- Limits how far a motor's shaft can shift toward its end cap when the machine is knocked.
- Datum: the end face of the shaft's ball bearing. The cap's shoulder lies 1.5 mm beyond it and has a 35.6 mm bore.
- The shaft is 35 mm across and turns at up to 120°/s.
- The bearing's inner ring turns and reaches 38.7 mm across; the face of its outer ring begins at 43 mm. The seal between them lies 0.3 mm below the bearing's end face.
- A wave spring fills the same gap from 42 to 46 mm across and must stay free.
- An encoder on the shaft runs 0.8 mm from its reader and needs at least 0.4 mm.
- Knocks of up to 1 kN. No contact in normal running.
- Made for 40 motors a year.

The encoder can lose 0.4 mm of its gap at most, so I allow 0.3 mm of float. The ring is therefore 1.5 - 0.3 = 1.2 mm thick and is bonded to the cap's shoulder.

Its bore is 36 mm, clear of the turning shaft by 0.5 mm all round. Its outside is 41.5 mm, which leaves 0.25 mm to the spring and keeps it off the bearing's outer ring. Only the inner ring can touch it, on a band from 36 to 38.7 mm. That is 158 mm², so a 1 kN knock presses with about 6 MPa.

The inner ring may be turning when it touches, so I use phosphor bronze, which runs against steel without seizing. A flat ring is simply laser-cut from sheet.

The model, in CadQuery:

```python
"""Thrust ring. z = 0 is its face toward the bearing, 0.3 mm beyond the bearing's end face; z rises toward the cap's shoulder."""

import cadquery as cq

SPRING_GAP = 1.5
END_FLOAT = 0.3
THRUST_RING_T = SPRING_GAP - END_FLOAT

# inside the wave spring: the bearing's inner ring meets it under a knock
washer = cq.Workplane("XY").circle(41.5 / 2).circle(36 / 2).extrude(THRUST_RING_T)

result = washer
```
